The stiles of a leaning ladder need feet that don't slip or mark the floor. Each stile ends in a 60 mm tube, closed by a plastic plug whose underside is the datum here.

The tube's edge is 6 mm above the datum. The tube has a 16 mm hole on its left and right sides, centred 22 mm above the datum, free to hold the foot by; the wall is 1.2 mm thick. Two 3 mm holes in the plug, 15 mm from the axis, let rain into the foot, and it must run on out.

The foot carries up to 1,210 N with the ladder leaning at any angle from 65 to 75 degrees, to the front or back. It must stay on when the ladder is lifted and dragged, yet be replaceable by hand. A bracket on the stile begins 77 mm above the datum. The foot may be at most 70 mm across. Outdoor life; 100,000 a year.

Grip and outdoor life point to EPDM rubber, compression moulded as a cup 68 mm across and 55 mm high.

Its bore is 58.4 mm, so it is stretched 1.6 mm over the tube. Two nibs, 1.5 mm high, snap into the side holes and hold it when the ladder is dragged; rubber gives enough to pull them out by hand.

A flat sole would stand on its edge once the ladder leans. This one is flat for only 24 mm and then curves up 8 mm to front and back. The curve reaches a slope of about 39 degrees, so the 15 to 25 degrees of lean always fall on it.

Eight grooves, 2.5 mm wide and 2 mm deep, run from side to side, across the direction in which the foot would slide. The floor is up to 14 mm thick under the plug's rim and cored 6 mm deep in the middle. Rain collects in that hollow and leaves through a 3 mm hole into a groove.

CAD program (FreeCAD, mm):

```python
"""Foot. A rubber cup with a grooved sole, rounded to meet the floor at any lean.

The flat of the sole is at z = 0, and the plug's underside, the brief's datum, at z = 14. X runs from side to side.
"""

import math

import FreeCAD as App
import Part
from FreeCAD import Vector

BOTTOM_Z = 189
RUNG_PITCH = 300
STACK_PITCH = 30.5
TUBE_D = [60, 56, 52, 48, 44, 40, 36, 32]
OVERLAP = 126  # of two locked tubes
SEAT_Z = 24  # a tube's top edge above its rung's underside
FLANGE_H = 6
DRAIN_D = 3
SHOE_D = 15.6
SHOE_Z = 16
FOOT_D, FOOT_H, SOLE_FLAT, SOLE_RISE = 68, 55, 24, 8
TREADS, TREAD_PITCH, TREAD_W, TREAD_DEPTH = 8, 7, 2.5, 2
FOOT_FLOOR, FOOT_GRIP, NIB_H = 14, 1.6, 1.5


def level_z(level):
    return BOTTOM_Z + RUNG_PITCH + level * STACK_PITCH


def tube_length(level):
    return RUNG_PITCH + OVERLAP if level else level_z(0) + SEAT_Z - FOOT_FLOOR - FLANGE_H


def tube_end(level):
    return level_z(level) + SEAT_Z - tube_length(level)


r, bore = FOOT_D / 2, (TUBE_D[0] - FOOT_GRIP) / 2

# the sole's arc is tangent to its flat
run = r + 0.5 - SOLE_FLAT / 2
sole_r = (run**2 + SOLE_RISE**2) / (2 * SOLE_RISE)
half_angle = math.atan2(SOLE_RISE, run)
flat_end = Vector(-FOOT_D, SOLE_FLAT / 2, 0)
arc_mid = flat_end + Vector(0, sole_r * math.sin(half_angle), sole_r * (1 - math.cos(half_angle)))
arc_end = Vector(-FOOT_D, r + 0.5, SOLE_RISE)
top_out = Vector(-FOOT_D, r + 0.5, 2 * FOOT_H)
top_mid = Vector(-FOOT_D, 0, 2 * FOOT_H)
bottom_mid = Vector(-FOOT_D, 0, 0)
outline = Part.Wire([
    Part.LineSegment(bottom_mid, flat_end).toShape(),
    Part.Arc(flat_end, arc_mid, arc_end).toShape(),
    Part.LineSegment(arc_end, top_out).toShape(),
    Part.LineSegment(top_out, top_mid).toShape(),
    Part.LineSegment(top_mid, bottom_mid).toShape(),
])
half = Part.Face(outline).extrude(Vector(2 * FOOT_D, 0, 0))
side = half.fuse(half.mirror(Vector(0, 0, 0), Vector(0, 1, 0))).removeSplitter()

above_grooves = side.translated(Vector(0, 0, TREAD_DEPTH))
grooves = []
for i in range(TREADS):
    y = (i - (TREADS - 1) / 2) * TREAD_PITCH
    bar = Part.makeBox(FOOT_D, TREAD_W, FOOT_FLOOR, Vector(-FOOT_D / 2, y - TREAD_W / 2, 0))
    grooves.append(bar.cut(above_grooves))

cavity = Part.Face(
    Part.makePolygon([
        Vector(0, 0, FOOT_FLOOR - 6),
        Vector(bore - 12, 0, FOOT_FLOOR - 6),  # cored floor
        Vector(bore - 6, 0, FOOT_FLOOR),
        Vector(bore, 0, FOOT_FLOOR),
        Vector(bore, 0, FOOT_FLOOR + FOOT_H),
        Vector(0, 0, FOOT_FLOOR + FOOT_H),
        Vector(0, 0, FOOT_FLOOR - 6),
    ])
).revolve(Vector(0, 0, 0), Vector(0, 0, 1), 360)

# nibs in the tube's two lowest holes
nib = Part.makeCone(
    SHOE_D / 2 - 1,
    SHOE_D / 2,
    2 * NIB_H,
    Vector(bore - NIB_H, 0, tube_end(0) + SHOE_Z),
    Vector(1, 0, 0),
)
# it drains into a groove
drain = Part.makeCylinder(DRAIN_D / 2, FOOT_FLOOR, Vector(0, TREAD_PITCH / 2, 0))

foot = Part.makeCylinder(r, FOOT_H)
foot = foot.makeFillet(1.5, [e for e in foot.Edges if e.BoundBox.ZMin > FOOT_H - 0.1])
foot = foot.common(side)
foot = foot.cut(grooves)
foot = foot.cut(cavity)
foot = foot.multiFuse([nib, nib.rotated(Vector(0, 0, 0), Vector(0, 0, 1), 180)])
foot = foot.cut(drain).removeSplitter()

result = foot
Part.show(result)
```
